Body plate of a small indoor walking robot, 20 a year. Everything else is mounted on it. Datum: centre of its top face, y forward, in mm.
- Four corner-leg sleeves with 7.04 spigots at (±39, ±132), each clamped from below by an M4 bolt on a 12 × 1.6 washer.
- Two servos, 40.4 × 20, shafts at (±33.5, −65), long ends aft, inserted from the sides.
- Two equal cases, shafts at (0, −96) and (0, −21.5), long ends forward, standing on dowelled blocks.
- Two middle-leg carriers, hinged at x = ±64.5 on M3 studs at y = ±23.5. They sweep in to x = ±44.9.
- A 5 mm mast at (0, 162), a 58 × 50 battery at y = 53.5, a circuit board, a switch, and ties for the wiring.
- A charging socket's post at (13, 163.8), on two 2 mm dowels, and an aerial's stay of 1.5 mm wire at (24.2, −110.7).
- Each corner foot carries 2.6 N and reaches y = ±179.
- Keep it light.

One plate has to hold upright sleeves and also take studs in its edge, so I use 10 mm ABS sheet, routed from below. Wells 3 mm deep take the bolt washers and leave 7 mm of seat for each sleeve.

The ends are 108 mm wide, which puts 15 mm of plate outside each pivot. The waist is 89 mm. There the carriers would pass only 0.4 mm from the edge, so notches 12 mm deep give them room. The studs sit 13.5 mm deep in 3.1 mm holes. The side-servo windows are open to the edge, so the servos slide in.

Pockets 6 mm deep save about 50 g. The narrowest section is beside the rear case, where two ribs 7.2 mm wide keep the full depth. A hind foot bends it with 2.6 × 114 = 300 N mm; over 2 × 7.2 × 10²/6 = 240 mm³ that is 1.3 MPa.

CAD program (FreeCAD, mm):

```python
"""Chassis."""

import math
import FreeCAD as App
import Part
from FreeCAD import Vector

SHEET = 10
CORNER_R = 2  # smallest inside corner of a routed outline
M4_CLEAR = 4.2
M5_CLEAR = 5.2
M3_FREE = 3.4  # ISO 273 medium, where a screw passes several pieces
LEG_DEPTH = 8
LEG_KNEE = (73, 9)
SHIN_ANGLE, SHIN = 26, 52  # from upright; from the knee to the ferrule's mouth
LEAD_IN = 0.4
FOOT_SOLE = 20.5
FOOT_H = 20
FOOT_R = 2
WIDE_WASHER_T = 0.8
THICK_WASHER_D = 12
END_PLAY = 0.5  # of a leg on its sleeve
BOLT_WELL_D = THICK_WASHER_D + 1
BOLT_WELL = 3
SLEEVE_SEAT = 7
SHIN_SIN, SHIN_COS = math.sin(math.radians(SHIN_ANGLE)), math.cos(math.radians(SHIN_ANGLE))
ANKLE = (LEG_KNEE[0] + SHIN * SHIN_SIN + LEG_DEPTH / 2 * SHIN_COS, LEG_KNEE[1] - SHIN * SHIN_COS + LEG_DEPTH / 2 * SHIN_SIN)
LEG_Z = (FOOT_H - FOOT_R) * SHIN_COS + (FOOT_SOLE / 2 - FOOT_R) * SHIN_SIN + FOOT_R - ANKLE[1]
DECK = LEG_Z - WIDE_WASHER_T - END_PLAY / 2
PIVOT_X = 39
PIVOT_Y = 132
WAIST = 44.5
END_X, END_Y, END_LOBE = 54, 147, 28
NOSE_W, NOSE_Y, NOSE_R = 46, 177, 10
NOTCH_X, NOTCH_W, NOTCH_R = 32.5, 39, 14  # room for the middle carriers
BLEND_R = 3.5
SEAM_DEPTH = 0.3  # the line down the middle of the tail's edge
POCKET_DEPTH, POCKET_R = 6, 5
POCKETS = [(-16, 16, -121, 24), (-36, 36, 32, 75), (-38, -6, 83, 119), (6, 38, 83, 119)]  # x0, x1, y0, y1 from below
LEAD_HOLE_AT, LEAD_HOLE = (1, -48), (30, 10)
CARRIER_W = 40
STUD_D = 3
STUD_IN = 13.5
STUD_HOLE = 3.1
SERVO_L = 40.4
SERVO_W = 20
SERVO_SHORT = 10.1
SERVO_MID = SERVO_SHORT - SERVO_L / 2
EAR_PITCH = 49.5
EAR_GAP = 10
EAR_XS = (SERVO_MID + EAR_PITCH / 2, SERVO_MID - EAR_PITCH / 2)
WINDOW_PLAY = 0.6
WINDOW = (SERVO_W + WINDOW_PLAY, SERVO_L + WINDOW_PLAY)
EAR_PILOT = 2.3  # for a 2.9 tapping screw
SIDE_SERVO = (33.5, -65)
LIFT_Y, ROCKER_Y = -96, -21.5  # the lift servo, and the idler under the rocker disc
RISER_DOWELS = [(-7.5, 2.5), (7.5, 2.5)]
DOWEL_FREE = 2.1
LEAD_WAY = 5
LEAD_NOTCH = 8.5
EAR_TIE_X, EAR_TIE_HOLE = 5.5, 2.9  # on either side of that way
ROD_D = 2.5
LEG_LINK = dict(ball=6, bore=3, over=7, eye=8.5, wide=3.4, shank=5, thread=ROD_D, length=17, solid=5)
HINGE_LINK = dict(LEG_LINK, shank=5.5, thread=STUD_D, solid=6)
HINGE_Y = (CARRIER_W + HINGE_LINK["over"]) / 2
MAST_Y = 162
CELL_D, CELL_L, CELLS, BATTERY_Y = 14.5, 50, 4, 53.5
BATTERY_W = CELLS * CELL_D
STRAP_X = 2.5
SWITCH = (18, 24, 8.5)
SWITCH_AT = (40.5, 50)
TIE_T = 1
CHARGE_DOWN, CHARGE_UP = (39.5, 70), (-10, 158)  # the charging pair passes every rod and tab under the chassis, between these holes
CHARGE_TIES = (102, 136)
POWER_TIE_AT = (24, 89)
DECK_TIE_PITCH = 6  # between the two holes of such a tie
SOCKET, SOCKET_AT = (10.4, 4, 17.5), (13, CHARGE_UP[1], 10.5)
POST_LEDGE = 1.2
POST_DOWELS = [(-2.5, -2.5), (2.5, 2.5)]
POST_AT = (SOCKET_AT[0], SOCKET_AT[1] + SOCKET[1] / 2 - POST_LEDGE + SHEET / 2)
BOARD_Y = 110
BOARD_PILOT = 1.7
BOARD_SCREWS = [(0, -24), (0, 38)]
AERIAL_AT, AERIAL_TURN = (11.5, -118, 44), 262  # z above the deck; from +x
AERIAL_TUBE_D = 4
AERIAL_WIRE = 1.3
WINDING_D = AERIAL_TUBE_D + 2 * AERIAL_WIRE
STAY_D = 1.5
STAY_BACK = 9
STAY_LEAN, STAY_SLANT = 22, 20  # its upper part leans in over the hind rod: angle, length
STAY_OUT = STAY_SLANT * math.sin(math.radians(STAY_LEAN))
STAY_SIDE = (WINDING_D + STAY_D) / 2
STAY_HOLE = STAY_D + 0.1
AERIAL = App.Placement(Vector(AERIAL_AT[0], AERIAL_AT[1], DECK + AERIAL_AT[2]), App.Rotation(Vector(0, 0, 1), AERIAL_TURN))
STAY_FOOT = tuple(AERIAL.multVec(Vector(-STAY_BACK, STAY_SIDE + STAY_OUT, 0)))[:2]
PIVOTS = [(sx * PIVOT_X, sy * PIVOT_Y) for sx in (-1, 1) for sy in (-1, 1)]
SIDE_EARS = [(s * SIDE_SERVO[0] + e * EAR_GAP / 2, SIDE_SERVO[1] + x) for s in (-1, 1) for x in EAR_XS for e in (-1, 1)]
RISER_EARS = [(e * EAR_GAP / 2, y - EAR_XS[1]) for y in (LIFT_Y, ROCKER_Y) for e in (-1, 1)]
EAR_TIE_HOLES = [(e * EAR_TIE_X, y - EAR_XS[0]) for y in (LIFT_Y, ROCKER_Y) for e in (-1, 1)]
DOWEL_HOLES = [(u, y - SERVO_MID + e * ((WINDOW[1] + SHEET) / 2 + v)) for y in (LIFT_Y, ROCKER_Y) for e in (-1, 1) for u, v in RISER_DOWELS]
LEAD_NOTCH_AT = (0, LIFT_Y - SERVO_MID - WINDOW[1] / 2)  # its mouth
STRAP_HOLES = [(STRAP_X, BATTERY_Y + s * (CELL_L + TIE_T) / 2) for s in (-1, 1)]
BATTERY_TIE_HOLES = [(s * (BATTERY_W + TIE_T) / 2, BATTERY_Y) for s in (-1, 1)]
SWITCH_TIE_HOLES = [(SWITCH_AT[0], SWITCH_AT[1] + s * (SWITCH[1] + TIE_T) / 2) for s in (-1, 1)]
POST_DOWEL_HOLES = [(POST_AT[0] + u, POST_AT[1] + v) for u, v in POST_DOWELS]
CHARGE_TIE_HOLES = [(s * DECK_TIE_PITCH / 2, y) for y in CHARGE_TIES for s in (-1, 1)]
POWER_TIE_HOLES = [(POWER_TIE_AT[0], POWER_TIE_AT[1] + s * DECK_TIE_PITCH / 2) for s in (-1, 1)]
CHASSIS_HOLES = {
    M5_CLEAR: [(0, MAST_Y)],
    M4_CLEAR: [*BATTERY_TIE_HOLES, CHARGE_DOWN, CHARGE_UP],
    M3_FREE: [*RISER_EARS, *SWITCH_TIE_HOLES, *STRAP_HOLES],
    EAR_TIE_HOLE: [*EAR_TIE_HOLES, *POWER_TIE_HOLES, *CHARGE_TIE_HOLES],
    EAR_PILOT: SIDE_EARS,
    DOWEL_FREE: [*DOWEL_HOLES, *POST_DOWEL_HOLES],
    BOARD_PILOT: [(x, BOARD_Y + y) for x, y in BOARD_SCREWS],
    STAY_HOLE: [STAY_FOOT, (0, SEAM_DEPTH - END_Y - STAY_HOLE / 2)],
}


def prism(start, *steps):
    """A piece of the sheet; each step is a line's end, or an arc's middle and end."""
    edges = []
    at = Vector(start[0], start[1], -SHEET)
    for step in steps:
        points = [Vector(x, y, -SHEET) for x, y in step]
        curve = Part.Arc(at, *points) if len(points) == 2 else Part.LineSegment(at, *points)
        edges.append(curve.toShape())
        at = points[-1]
    return Part.Face(Part.Wire(edges)).extrude(Vector(0, 0, SHEET))


def rounded_box(x, y, width, length, radius, height=SHEET):
    """A box with round upright edges, centred on (x, y), up from the underside."""
    box = Part.makeBox(width, length, height, Vector(x - width / 2, y - length / 2, -SHEET))
    return box.makeFillet(radius, [e for e in box.Edges if e.BoundBox.ZLength > height / 2])


def countersunk(radius, depth, at, direction):
    """The tool for a hole with a 90 degree lead-in."""
    hole = Part.makeCylinder(radius, depth, at, direction)
    return hole.fuse(Part.makeCone(radius + LEAD_IN, radius, LEAD_IN, at, direction))


def chassis_plan():
    lobe_r = END_LOBE / 2
    lobe_x, lobe_y = END_X - lobe_r, END_Y - lobe_r
    # the blend between waist and lobe: its centre, its end on the lobe and its middle
    reach = lobe_r + BLEND_R
    blend_x = WAIST + BLEND_R
    blend_y = lobe_y - math.sqrt(reach**2 - (blend_x - lobe_x) ** 2)
    joint_x = lobe_x + (blend_x - lobe_x) * lobe_r / reach
    joint_y = lobe_y + (blend_y - lobe_y) * lobe_r / reach
    middle = (math.atan2(lobe_y - blend_y, lobe_x - blend_x) + math.pi) / 2
    mid_x, mid_y = blend_x + BLEND_R * math.cos(middle), blend_y + BLEND_R * math.sin(middle)
    nose_x = NOSE_W / 2
    diagonal = math.sqrt(0.5)

    half = prism(
        (0, -END_Y),
        [(lobe_x, -END_Y)],
        [(END_X, -lobe_y), (joint_x, -joint_y)],
        [(mid_x, -mid_y), (WAIST, -blend_y)],
        [(WAIST, blend_y)],
        [(mid_x, mid_y), (joint_x, joint_y)],
        [(END_X, lobe_y), (lobe_x, END_Y)],
        [(nose_x + BLEND_R, END_Y)],
        [(nose_x + BLEND_R * (1 - diagonal), END_Y + BLEND_R * (1 - diagonal)), (nose_x, END_Y + BLEND_R)],
        [(nose_x, NOSE_Y - NOSE_R)],
        [(nose_x - NOSE_R * (1 - diagonal), NOSE_Y - NOSE_R * (1 - diagonal)), (nose_x - NOSE_R, NOSE_Y)],
        [(0, NOSE_Y)],
        [(0, -END_Y)],
    )
    outline = half.fuse(half.mirror(Vector(0, 0, 0), Vector(1, 0, 0))).removeSplitter()

    openings = [rounded_box(s * (NOTCH_X + NOTCH_W / 2), 0, NOTCH_W, NOTCH_W, NOTCH_R) for s in (-1, 1)]
    for s in (-1, 1):  # side servos: open to the edge
        openings.append(rounded_box(s * (SIDE_SERVO[0] + SERVO_W / 2), SIDE_SERVO[1] + SERVO_MID, WINDOW[0] + SERVO_W, WINDOW[1], CORNER_R))
    for y in (LIFT_Y, ROCKER_Y):
        openings.append(rounded_box(0, y - SERVO_MID, *WINDOW, CORNER_R))
    openings.append(rounded_box(*LEAD_HOLE_AT, *LEAD_HOLE, BLEND_R))
    return outline.cut(openings)


chassis = chassis_plan()
chassis = chassis.cut([rounded_box((x0 + x1) / 2, (y0 + y1) / 2, x1 - x0, y1 - y0, POCKET_R, POCKET_DEPTH) for x0, x1, y0, y1 in POCKETS])
chassis = chassis.cut([Part.makeCylinder(BOLT_WELL_D / 2, BOLT_WELL, Vector(x, y, -SHEET)) for x, y in PIVOTS])
chassis = chassis.cut([countersunk(SLEEVE_SEAT / 2, SHEET, Vector(x, y, 0), Vector(0, 0, -1)) for x, y in PIVOTS])

notch_x, notch_y = LEAD_NOTCH_AT
side, straight = LEAD_WAY / 2, LEAD_NOTCH - LEAD_WAY / 2
chassis = chassis.cut(
    prism(
        (notch_x - side, notch_y + straight),
        [(notch_x - side, notch_y - straight)],
        [(notch_x, notch_y - LEAD_NOTCH), (notch_x + side, notch_y - straight)],
        [(notch_x + side, notch_y + straight)],
        [(notch_x, notch_y + LEAD_NOTCH), (notch_x - side, notch_y + straight)],
    )
)

for d, places in CHASSIS_HOLES.items():
    chassis = chassis.cut([Part.makeCylinder(d / 2, SHEET, Vector(x, y, -SHEET)) for x, y in places])
chassis = chassis.cut([countersunk(STUD_HOLE / 2, STUD_IN, Vector(s * WAIST, y, -SHEET / 2), Vector(-s, 0, 0)) for s in (-1, 1) for y in (-HINGE_Y, HINGE_Y)])

result = chassis.removeSplitter()
Part.show(result)
```
